A sweeping roller throws crumbs forward into a container that kitchen staff lift out and empty. Design that container. Datum: floor, under the roller's axis, on the robot's centre line; x forward, y left, mm.
- The bristles reach x 32. Litter arrives above z 85, over a width of 168.
- It hangs in an opening in a roof whose top is at z 103: x 32.5 to 73.5, y ±90.5. A tongue of the roof reaches into its front, back to x 64.5, from y −54.5 to 31.5.
- It leaves upward through a hatch, x 31 to 75, y ±94.5, with a like tongue back to x 66, from y −53 to 30; then past a round duct 48 across on the centre line, whose tip is at x 66.
- It must go in one way only.
- A lid lies on it at z 105 and has the handle. Two magnets in the lid, 10 × 3, at x 58, y ±74, must lift the container too.
- A sensor looks in from the right at x 43, z 79, through 8 mm.
- Hold 0.3 litres; stay 10 off the floor.
- Make 3,000 a year.

The space is narrow and deep, so the tray is an open box of 40 × 180 mm that reaches from z 105 down to z 12. It is moulded in ABS with 2 mm walls and draft toward the floor. It holds 0.34 litres up to its lip. But the sensor's window is an open hole, and the tray holds only what lies under its lower edge. With the window at z 79 that edge would be at z 75, and the tray would hold only 0.29 litres, 0.01 short of the need. So the window is at z 82, which gives 0.31 litres. The designer of the sensor's mount is asked to raise the sensor 3 mm too, from z 79 to z 82; left where it is, it would look partly at the wall under the window.

Two ears, 2.5 mm wide at the ends, rest on the roof, so the tray needs no support below. The wall toward the roller is cut down to z 85, where the litter comes over.

A hollow 9 mm deep in the front passes the duct and the tongues of roof and hatch on the way up. It runs from y −55 to 32. Turned round, the tray would meet the hatch's tongue with its full side, so it goes in one way only.

Two hollow posts bring magnets up under those in the lid. The sensor's 8 mm window lies in the right end and needs a side core, the only one in the mould.

CAD program (build123d, mm):

```python
"""Litter tray. It hangs by two ears in the roof, and is lifted out through the hatch.

The origin lies on the floor, 34 behind the roller's axis: x here is the brief's x plus 34.
"""

import math
from functools import cache
from build123d import *

DRAFT = 0.75  # degrees, on the walls inside and outside
GLUE = 0.2
FAR = 400  # a cutter's length, where it runs out of the piece
HEAD_Z = 103
LITTER_X0, LITTER_X1, LITTER_Y, LITTER_Z, LITTER_LIP, LITTER_WALL, LITTER_EAR = 67, 107, 90, 12, 85, 2, 2.5
LITTER_EYE = (77, 82)  # x and z of the sensor's window, whose lower edge limits what the tray holds
LITTER_EYE_D = 8
LITTER_TOP = HEAD_Z + LITTER_WALL
LITTER_KEY = (98, -55, 32)  # x, y0 and y1 of the hollow in its front, which passes the duct and the tongues and lets it in one way only
MAGNETS, MAGNET_D, MAGNET_T = [(92, -74), (92, 74)], 10, 3


def outline(*corners):
    """A face through corners (u, v) or (u, v, radius)."""
    clockwise = sum(a[0] * b[1] - a[1] * b[0] for a, b in zip(corners, corners[1:] + corners[:1])) < 0
    with BuildSketch() as sketch:
        Polygon(*[c[:2] for c in (corners[::-1] if clockwise else corners)], align=None)
        for u, v, *radius in corners:
            if radius and radius[0]:
                fillet(sketch.vertices().sort_by_distance((u, v, 0))[0], radius[0])
    return sketch.face()


def rounded(u0, u1, v0, v1, r=0):
    return outline((u0, v0, r), (u1, v0, r), (u1, v1, r), (u0, v1, r))


def along_z(face, z0, z1, draft=0):
    """The face, drawn in x and y, extruded from z0 to z1; it narrows on the way by the draft."""
    solid = Solid.extrude_taper(face, (0, 0, abs(z1 - z0)), draft) if draft else Solid.extrude(face, (0, 0, abs(z1 - z0)))
    return Pos(0, 0, z0) * (solid if z1 > z0 else solid.mirror(Plane.XY))


def slab(x0, x1, y0, y1, z0, z1, r=0, draft=0):
    return along_z(rounded(x0, x1, y0, y1, r), z0, z1, draft)


def rod(start, end, d, draft=0):
    """A round pin from start to end; d holds at the start."""
    way = Vector(end) - Vector(start)
    seat = Plane(start, z_dir=way)
    if draft:
        return Solid.make_cone(d / 2, d / 2 - way.length * math.tan(math.radians(draft)), way.length, seat)
    return Solid.make_cylinder(d / 2, way.length, seat)


def peg(x, y, z0, z1, d, draft=0):
    return rod((x, y, z0), (x, y, z1), d, draft)


def litter_plan(grow, ear=0):
    x0, x1, half, key = LITTER_X0 - grow, LITTER_X1 + grow, LITTER_Y + ear + grow, LITTER_KEY[0] + grow
    y0, y1, convex, concave = LITTER_KEY[1] + grow, LITTER_KEY[2] - grow, 3.8 + grow, 3.5 - grow
    return outline((x0, -half, convex), (x1, -half, convex), (x1, y0, convex), (key, y0, concave), (key, y1, concave), (x1, y1, convex), (x1, half, convex), (x0, half, convex))


@cache
def litter_room():
    with BuildPart() as room:
        add(along_z(litter_plan(-LITTER_WALL), LITTER_TOP, LITTER_Z + LITTER_WALL, DRAFT))
        add(slab(0, LITTER_X0 + 6, 6 - LITTER_Y, LITTER_Y - 6, LITTER_TOP, LITTER_LIP, 0, 1))
        add([peg(*p, LITTER_Z, LITTER_TOP, MAGNET_D + 6.5, 0.55) for p in MAGNETS], mode=Mode.SUBTRACT)
    return room.part


def litter_eye():
    """The sensor's window, in the tray's right end."""
    return rod((LITTER_EYE[0], -FAR, LITTER_EYE[1]), (LITTER_EYE[0], 3 - LITTER_Y, LITTER_EYE[1]), LITTER_EYE_D)


with BuildPart() as tray:
    add([along_z(litter_plan(0), LITTER_TOP, LITTER_Z, DRAFT), along_z(litter_plan(0, LITTER_EAR), HEAD_Z, LITTER_TOP)])
    add(litter_room(), mode=Mode.SUBTRACT)
    add([litter_eye(), *[peg(*p, LITTER_Z, LITTER_TOP - MAGNET_T - 2, MAGNET_D + 2.5, 0.55) for p in MAGNETS]], mode=Mode.SUBTRACT)
    add([peg(*p, LITTER_TOP - MAGNET_T, LITTER_TOP, MAGNET_D + GLUE) for p in MAGNETS], mode=Mode.SUBTRACT)

result = tray.part
```
